A syringe plunger lifts the boom of a wooden arm, and this part joins the two. Take the outer face of the plunger's thumb disc as datum: the disc is 15.5 mm across and 1.5 mm thick, and behind it runs a stem of two crossed ribs, 1.2 mm thick and 8.5 mm wide. The boom's two links are 3 mm thick with inner faces 48 mm apart. Each has a 6.5 mm round hole on a common axis, 5 mm from the datum toward the barrel, square to the stem and 2.1 mm to one side of its centre line. The part turns in those holes as the boom swings 68°. It pushes with up to 16 N in use and 46 N if the arm is blocked, and pulls with up to 12 N. A child must be able to fit it without altering the syringe. Yearly need: 20,000.

One flat plate can be both the clamp and the axle. I rout it from 3 mm plywood, with a T-slot that the thumb disc drops into edgewise. The slot is 16.4 x 1.7 mm, and its 1.7 mm stem takes one rib while the other rib lies on the plate. A neck, 14 mm wide, ends 14.5 mm from the datum and gives a twist tie room to bind plate and plunger together.

The ends are flat tabs, 5.4 x 3 mm. Their diagonal is 6.2 mm, so they turn in the 6.5 mm holes without a separate pin. The body is 47.6 mm wide, which leaves 0.2 mm at each link.

A push bends the bar in front of the disc. I arch that edge so that 8.6 mm of wood stands at the middle. A blocked arm then gives 46 x 51 / 4 = 587 N mm on 37 mm³, or 16 MPa, which good plywood carries.

CAD program (CadQuery, mm):

```python
"""Plunger holder. Takes the lift plunger's thumb disc, and turns on its tabs in the lower links."""

import math
import cadquery as cq

PLY = 3
PLAY = 0.2  # between faces that move on each other
RELIEF = 0.8
TAB_R = 0.6  # lead-in on the corners of tabs
TRUNNION_W = 5.4
THUMB_T = 1.5
T_SLOT_L, T_SLOT_W = 16.4, 1.7  # takes a thumb disc; its stem takes the plunger's rib
NECK_W = 14
NECK_END = 14.5
TOWER_GAP = 42
LINK_GAP = TOWER_GAP + 2 * PLY
HOLDER_BAR = (-5, 9)
THUMB_OVER = 5
HOLDER_CROWN = -10  # the bar arches over the thumb disc, where it bends most


def t_slot():
    """The slot for a thumb disc whose outer face is at x = 0, and for the plunger's rib along +x."""
    disc = cq.Workplane("XY").center(THUMB_T / 2, 0).slot2D(T_SLOT_L, T_SLOT_W, 90).extrude(PLY)
    rib = cq.Workplane("XY").box(NECK_END + 1, T_SLOT_W, PLY, centered=(False, True, False))
    return disc.union(rib)


side = LINK_GAP / 2 - PLAY
bar = (
    cq.Workplane("XY")
    .polyline([
        (HOLDER_BAR[1], side),
        (HOLDER_BAR[0], side),
        (HOLDER_CROWN, 0),
        (HOLDER_BAR[0], -side),
        (HOLDER_BAR[1], -side),
    ])
    .close()
    .extrude(PLY)
    .edges("|Z and (not <X)").fillet(1)
    .edges("<X").fillet(60)
)
tabs = (
    cq.Workplane("XY")
    .box(TRUNNION_W, LINK_GAP + 2 * PLY, PLY, centered=(True, True, False))
    .edges("|Z").fillet(TAB_R)
    .translate((THUMB_OVER, 0, 0))
)
neck = (
    cq.Workplane("XY")
    .box(NECK_END, NECK_W, PLY, centered=(False, True, False))
    .edges("|Z and >X").fillet(1)
)

# a relief for each square inside corner
reach = 0.95 * RELIEF / math.sqrt(2)
corners = [
    (THUMB_OVER - TRUNNION_W / 2 - reach, side + reach),
    (THUMB_OVER + TRUNNION_W / 2 + reach, side + reach),
    (HOLDER_BAR[1] + reach, NECK_W / 2 + reach),
]
reliefs = (
    cq.Workplane("XY")
    .pushPoints(corners + [(x, -y) for x, y in corners])
    .circle(RELIEF)
    .extrude(PLY)
)

result = bar.union(tabs).union(neck).cut(t_slot()).cut(reliefs)
```
